- Inside an air cylinder, a steel sealing band must duck under a travelling yoke. This part presses it down and leads it in and out.
- Needed: 1,500 a year.
- Datum: underside of the yoke's roof, at its middle; depths downward.
- Roof: 8.3 wide between two legs, with 0.5 mm corner radii; 40 long, 2 thick, open at the ends.
- Band: 7 x 0.2 mm, its top 2.4 below the roof. Its level middle and its climb of 5 mm in 25 would meet 13 mm each side of the middle; the bend between them runs from 5 to 21 mm. It may not bend tighter than 80 mm radius.
- The piston's back lies 0.6 below the band, so the band may not sag or flutter.
- Dry sliding at up to 2 m/s, both ways. Magnets pull the band upward with a few times its weight.

The sole's curve matters most here, because it sets how sharply the band bends. It is flat in the middle at 2.4 mm depth. From there an 80 mm radius leads into a slope of 1 in 5, the band's own climb. The tips end in a 0.8 mm radius so that they can't scratch it.

Acetal slides dry on steel, and the forces are small, so it is injection moulded in one plain profile.

The width is 7.3 mm: more than the band, and narrow enough to lie flat between the corner radii of the roof. The band drags it to and fro, so a hook 1.5 mm high at each end reaches up round the 2 mm roof, with 0.2 mm play. Band and yoke trap it, and no fastener is needed.

CAD program (build123d, mm):

```python
"""Band shoe. Lies under the yoke's roof, hooked over both ends. Its curved sole leads the inner band down under the yoke.

Drawn upside down: z = 0 is the underside of the roof, and +z is the depth below it.
"""

from collections import namedtuple
from build123d import *

INNER_T = 0.2
BORE_FLAT = 7.3  # underside of the seated inner band, above the bore's axis
BORE_ROOF = BORE_FLAT + INNER_T
Wave = namedtuple("Wave", "lift start end radius")  # how a band parts round the yoke, from the carriage's middle
INNER_WAVE = Wave(-5, 13, 38, 80)
EDGE_R = 0.5
YOKE_L = 40
FORK_GAP = 8.3
FORK_ROOF = 4.9
SADDLE_HOOK = 1.5
SADDLE_PLAY = 0.2
SHOE_W, SHOE_H, SHOE_NOSE_R = FORK_GAP - 2 * EDGE_R, FORK_ROOF - BORE_ROOF - INNER_WAVE.lift, 0.8


def outline(corners, plane=Plane.XY, radius=0):
    """A closed sketch through corners (u, v) or (u, v, corner radius)."""
    if sum(a[0] * b[1] - b[0] * a[1] for a, b in zip(corners, corners[1:] + corners[:1])) < 0:
        corners = corners[::-1]
    with BuildSketch(plane) as sketch:
        Polygon(*[c[:2] for c in corners], align=None)
        for u, v, *own in corners:
            if r := own[0] if own else radius:
                fillet(sketch.vertices().sort_by_distance((u, v, 0))[0], r)
    return sketch.sketch


def both_sides(side):
    """The corners of a symmetric outline, from those of its right side."""
    return side + [(-u, *rest) for u, *rest in reversed(side)]


HOOK_FROM = YOKE_L / 2 + SADDLE_PLAY
HOOK_TO = HOOK_FROM + SADDLE_HOOK
HOOK = [(HOOK_FROM, 0), (HOOK_FROM, -SADDLE_HOOK), (HOOK_TO, -SADDLE_HOOK)]  # (y, z): round an end of the yoke

slope = INNER_WAVE.lift / (INNER_WAVE.end - INNER_WAVE.start)
side = [*HOOK, (HOOK_TO, SHOE_H + slope * (HOOK_TO - INNER_WAVE.start), SHOE_NOSE_R), (INNER_WAVE.start, SHOE_H, INNER_WAVE.radius)]
with BuildPart() as shoe:
    extrude(outline(both_sides(side), Plane.YZ), SHOE_W / 2, both=True)

result = shoe.part
```
